Please design the upper half of a wrist box that houses the air distributor of a therapy glove.

Datum: middle of the box's underside; X across the wrist, Y toward the fingers, Z up.

1. It meets the lower half at z = 7: 82 × 38 mm, ends bowed out by 6 mm, corners 7 mm.
2. Two 2.2 × 9.5 screws come from below at x = ±33.5, heads seated at z = 3.4. Around them the lower half has pockets 4.8 mm wide from z = 6 to 7.
3. The distributor lies loose, 9 mm wide at y = -5, its top at z = 12.4. It must not lift.
4. 6.4 mm tubes at z = 7 leave at the front near x = -29, -9, 8 and 28, and at the rear at x = -26.
5. A 7 mm hose enters at the rear at x = 26.25 onto a barb rooted at y = -9.5. It must survive tugs.
6. Sleeves brush over the box.
7. 20,000 a year.

Sleeves should slide over the box, so the cover is a smooth ABS shell, 9 mm high, with 4.5 mm rounding along its top edge and no screw heads outside.

The screws bite into two bosses under the roof. Each has a 1.8 mm hole for the 2.2 mm thread and reaches down to z = 6. Its end enters the lower half's pocket with about 0.1 mm of play a side, so the bosses also line up the two halves.

Two ribs hang from the roof to z = 12.6, 0.2 mm above the distributor. They keep it in its nest without pressing on it.

The tube openings are upper halves of 10 mm wide notches. For the hose there is half of a 6.4 mm hole, in the wall and in a 1.2 mm jaw behind the barb, which squeezes the 7 mm hose by 0.6 mm when the screws are tight.

Walls are 1.8 mm with 2° of draft. Every opening ends at the seam, so no slide is needed.

CAD program (build123d, mm):

```python
"""Manifold cover."""

from build123d import *

DRAFT, ROOT_R = 1, 0.5  # of mouldings; ROOT_R rounds their inside corners
TUBE_D = 6.4
BOX_L, BOX_W, BOX_END, BOX_R, BOX_WALL = 82, 38, 6, 6, 1.8
BOX_SPLIT, BOX_H = 7, 16
SCREW_X = 33.5
HOSE_GRIP, JAW_W, JAW_T, JAW_GAP = 6.4, 9.4, 1.2, 1.2  # a jaw in each half locks the main hose behind its barb
PORT_PITCH = 17.5
PORTS = {name: (k - 1.5) * PORT_PITCH for k, name in enumerate(("index", "middle", "ring", "little"))}
NOTCH_W, NOTCH_H, NOTCH_SHIFTS = 10, 9, (-2.5, -0.5, -0.5, 1.5)  # the ways out of the box lie where the four tubes swing
RAIL_W = 9
RAIL_Y = -5
RAIL_TOP = 11
LID_T = 1.4
LID_PLAY = 0.2
STANDING = (Align.CENTER, Align.CENTER, Align.MIN)


def turned(profile, root=0):
    """A solid about X from its (x, diameter) corners; the square inside ones are rounded by root, or as far as their step allows."""
    corners = [Vector(x, d / 2) for x, d in profile]
    with BuildPart() as part:
        with BuildSketch() as half:
            Polygon((profile[0][0], 0), *corners, (profile[-1][0], 0), align=None)
            for before, corner, after in zip(corners, corners[1:], corners[2:]):
                if root and (corner - before).normalized().cross((after - corner).normalized()).Z > 0.9:
                    step = min((corner - before).length, (after - corner).length)
                    fillet(half.vertices().sort_by_distance(corner)[0], min(root, 0.8 * step))
        revolve(axis=Axis.X)
    return part.part


def rail_port(x, way):
    """A barb's root on the distributor, X out along the barb: way 1 toward the fingers, -1 toward the elbow."""
    return Pos(x, RAIL_Y + way * RAIL_W / 2, BOX_SPLIT) * Rot(0, 0, 90 * way)


INLET_PORT = rail_port(PORTS["little"], -1)


def box_body(way, inset):
    """One half of the box from its seam, up (1) or down (-1); with an inset, the room inside."""
    half, side = BOX_L / 2 - inset, BOX_W / 2 - inset
    height, radius = (BOX_H - BOX_SPLIT, 4.5) if way > 0 else (BOX_SPLIT, 2.4)
    with BuildPart() as body:
        with BuildSketch(Plane.XY.offset(BOX_SPLIT)) as plan:
            with BuildLine():
                for end in (1, -1):
                    ThreePointArc((end * (half - BOX_END), -end * side), (end * half, 0), (end * (half - BOX_END), end * side))
                    Line((end * (half - BOX_END), end * side), (-end * (half - BOX_END), end * side))
            make_face()
            fillet(plan.vertices(), BOX_R + 1 - inset)
        extrude(amount=way * (height - inset), taper=2 * DRAFT)
        fillet(body.edges().group_by(Axis.Z)[-(way > 0)], radius - inset)
    return body.part


def box_notches():
    """Ways for the tubes through the seam; the inlet grips the main hose."""
    ways = [(x + shift, 1) for x, shift in zip(PORTS.values(), NOTCH_SHIFTS)] + [(PORTS["index"], -1)]
    with BuildPart() as notches:
        for x, way in ways:
            with BuildSketch(Plane.XZ.offset(-way * BOX_W / 2)):
                with Locations((x, BOX_SPLIT)):
                    RectangleRounded(NOTCH_W, NOTCH_H, TUBE_D / 2)
            extrude(amount=BOX_WALL + 2.5, both=True)
        with Locations(INLET_PORT * Rot(0, 90, 0)):
            Cylinder(HOSE_GRIP / 2, BOX_W / 2 - 6, align=STANDING)
    return notches.part


def hose_jaw(root):
    """A rib across the main hose, from the floor or roof at that height to the seam."""
    with BuildPart() as jaw:
        with BuildSketch(Plane.XY.offset(root)):
            with Locations((PORTS["little"], RAIL_Y - RAIL_W / 2 - JAW_GAP - JAW_T / 2)):
                Rectangle(JAW_W, JAW_T)
        extrude(amount=BOX_SPLIT - root, taper=DRAFT / 2)
    return jaw.part


def cover_fittings():
    """Screw bosses, whose ends locate in the base, and the ribs that keep the distributor in its nest."""
    roof = BOX_H - BOX_WALL
    with BuildPart() as fittings:
        with Locations(*[Pos(x, 0, 0) * Rot(0, -90, 0) for x in (-SCREW_X, SCREW_X)]):
            add(turned([(BOX_SPLIT - 1, 4.2), (BOX_SPLIT - 0.7, 4.6), (roof + 0.3, 4.8)]))
            add(turned([(BOX_SPLIT - 2, 1.8), (roof - 0.1, 1.7)]), mode=Mode.SUBTRACT)
        with BuildSketch(Plane.XY.offset(roof + 0.3)):
            with Locations((0, RAIL_Y)), GridLocations(2 * PORT_PITCH, 0, 2, 1):
                Rectangle(1.2, RAIL_W)
        extrude(amount=RAIL_TOP + LID_T + LID_PLAY - roof - 0.3, taper=DRAFT)
    return fittings.part


with BuildPart() as cover:
    add(box_body(1, 0))
    add(box_body(1, BOX_WALL), mode=Mode.SUBTRACT)
    add([cover_fittings(), hose_jaw(BOX_H - BOX_WALL + 0.3)])
    add(box_notches(), mode=Mode.SUBTRACT)
    fillet(cover.faces().filter_by(Plane.XY).sort_by(Axis.Z)[-2].inner_wires().filter_by(lambda wire: len(wire.edges()) == 1).edges(), ROOT_R)

result = cover.part
```
